The lower end of a solar cleaning beam holds a brush motor, a guide bar and wiring, and this part covers them from above and in front against sun, rain and knocks. With y up the slope from the table's lower edge, z up from the module frames and x from the beam's middle, the beam is 513 mm wide over its M5 rivet nuts, which lie at y = 27 and 267, z = 110 on both sides, and a taller control box begins at y = 373. The guide bar reaches x = ±307.5 between y = -62 and -98, the motor and its cable reach y = -252, and posts rise to z = 159.5; separate side plates, added later, follow this part's profile and take one M5 screw each at y = -180, z = 207. 300 a year.

The guide bar is 615 mm wide and the beam only 513 mm, so the hood has two widths. It is 516 mm wide along the beam and 620 mm over the side plates beyond y = -60. Both come from one blank of 1.5 mm 5052, laser-cut, folded and powder-coated.

Along the beam its sides fold down to z = 93 and take four M5 screws in 6.5 mm holes, a millimetre wider than usual, since the rivet nuts sit in a long drilled member. In the wide part only 30 mm tabs fold down. They hold pressed-in nuts for the side plates.

The top lies at z = 225, clear of the posts. Toward the control box it slopes down and ends 2 mm short of it. In front a chamfer leads to the nose at y = -290, whose inside stays 36 mm clear of the cable's bend, and the front wall runs down to z = -55.

The part in build123d (millimetres):

```python
"""Lower hood."""

import math
from build123d import *

X, Y, Z = Vector(1, 0, 0), Vector(0, 1, 0), Vector(0, 0, 1)
SIDES = (-1, 1)
SKIN = 1.5
DECK = 2
SHEET = 3
STRONG = 5
BEND_R = {SKIN: 2, DECK: 2, SHEET: 4, STRONG: 7.5}
CLEAR = {3: 3.4, 4: 4.5, 5: 5.5, 6: 6.6, 8: 9, 10: 11, 12: 13.5}
CLINCH = {4: (5.4, 7.9, 2), 5: (6.4, 8.7, 2), 6: (8.7, 11, 4)}  # hole, body, height
SEAM = 0.25
BEAM_HALF, BEAM_TOP, SKIRT_Z = 258, 155, 93
SCREW_Z = 110
HOOD_TOP, HOOD_START, HOOD_RAMP, FLARE_Y, FLARE_HALF = 225, 371, 275, -60, 310
NOSE_Y = -195
NOSE_END = -290
NOSE_Z = 155
NOSE_BOTTOM = -55
LOWER_SCREW_Y = (27, 267)
NOSE_TOP_SCREW = (-180, 207)


def spot(origin, z=Z, x=None):
    """A place whose z axis points along z."""
    return Location(Plane(origin, x_dir=x, z_dir=z))


def outline(plane, points, radius=0):
    with BuildSketch(plane) as sketch:
        Polygon(*points, align=None)
        if radius:
            fillet(sketch.vertices(), radius)
    return sketch.sketch


def folded(plane, points, t):
    """The section of folded sheet: one face runs through the points, and the metal lies to their left."""
    line = [Vector(p) for p in points]
    ways = [(b - a).normalized() for a, b in zip(line, line[1:])]
    with BuildSketch(plane) as sketch:
        with BuildLine():
            for shift in (0, t):
                last = line[0] + Z.cross(ways[0]) * shift
                for corner, a, b in zip(line[1:], ways, ways[1:]):
                    left = a.cross(b).Z > 0
                    back = (BEND_R[t] + t * left) * math.tan(math.radians(a.get_angle(b)) / 2)
                    start, end = corner - a * back + Z.cross(a) * shift, corner + b * back + Z.cross(b) * shift
                    Line(last, start)
                    TangentArc(start, end, tangent=a)
                    last = end
                Line(last, line[-1] + Z.cross(ways[-1]) * shift)
            for end, way in ((line[0], ways[0]), (line[-1], ways[-1])):
                Line(end, end + Z.cross(way) * t)
        make_face()
    return sketch.sketch


def flat_to(edge, t):
    """Where the flat ends before a square bend whose outside lies at edge."""
    return edge - BEND_R[t] - t


def toward(a, b, distance):
    return Vector(a) + (Vector(b) - Vector(a)).normalized() * distance


def pull(sketch, axis, start, end, mode=Mode.ADD):
    extrude(Pos(axis * start) * sketch, end - start, dir=axis, mode=mode)


def pins(d, length, points, axis=Z, mode=Mode.ADD):
    with Locations(*(spot(p, axis) for p in points)):
        Cylinder(d / 2, length, align=(Align.CENTER, Align.CENTER, Align.MIN), mode=mode)


def holes(d, depth, points, axis=Z):
    pins(d, depth, points, axis, Mode.SUBTRACT)


def side_holes(places, d=CLEAR[5] + 1, half=BEAM_HALF):
    holes(d, 2 * half, [(-half, y, z) for y, z in places], X)


def hood_sides(top, start, end, side):
    """Both side walls of a hood, folded down from its top between start and end."""
    pull(folded(Plane.XZ, [(BEAM_HALF, top - 10), (BEAM_HALF, top), (-BEAM_HALF, top), (-BEAM_HALF, top - 10)], SKIN), Y, start, end)
    for s in SIDES:
        pull(outline(Plane.YZ, side), X * s, BEAM_HALF - SKIN, BEAM_HALF)


inside, flare = BEAM_HALF - SKIN - SEAM, FLARE_HALF - SKIN
narrow, wide, foot = flat_to(BEAM_HALF, SKIN), flat_to(flare, SKIN), BEAM_TOP + 2
ramp, nose = [(HOOD_START, foot), (HOOD_RAMP, HOOD_TOP)], [(NOSE_Y, HOOD_TOP), (NOSE_END, NOSE_Z), (NOSE_END, NOSE_BOTTOM)]
with BuildPart() as hood:
    for half, line in ((narrow, [*ramp, (FLARE_Y - 2, HOOD_TOP)]), (inside, [ramp[0], toward(*ramp[::-1], 8)]),
                       (wide, [(FLARE_Y - 2, HOOD_TOP), *nose]), (flare - SEAM, [toward(*nose[:2], 8), *nose[1:]])):
        pull(folded(Plane.YZ, line, SKIN), X, -half, half)
    start, end = FLARE_Y + 2, HOOD_RAMP - 2
    hood_sides(HOOD_TOP, start, end, [(start, SKIRT_Z), (HOOD_START, SKIRT_Z), (HOOD_START, foot), (HOOD_RAMP + 7, HOOD_TOP - 5), (start, HOOD_TOP - 5)])
    tab = NOSE_TOP_SCREW[1] - 12  # takes the nose's sides
    pull(folded(Plane.XZ, [(flare, tab), (flare, HOOD_TOP), (-flare, HOOD_TOP), (-flare, tab)], SKIN), Y, NOSE_Y + 3, FLARE_Y - 8)
    side_holes([(y, SCREW_Z) for y in LOWER_SCREW_Y])
    side_holes([NOSE_TOP_SCREW], CLINCH[5][0], flare)

result = hood.part
```
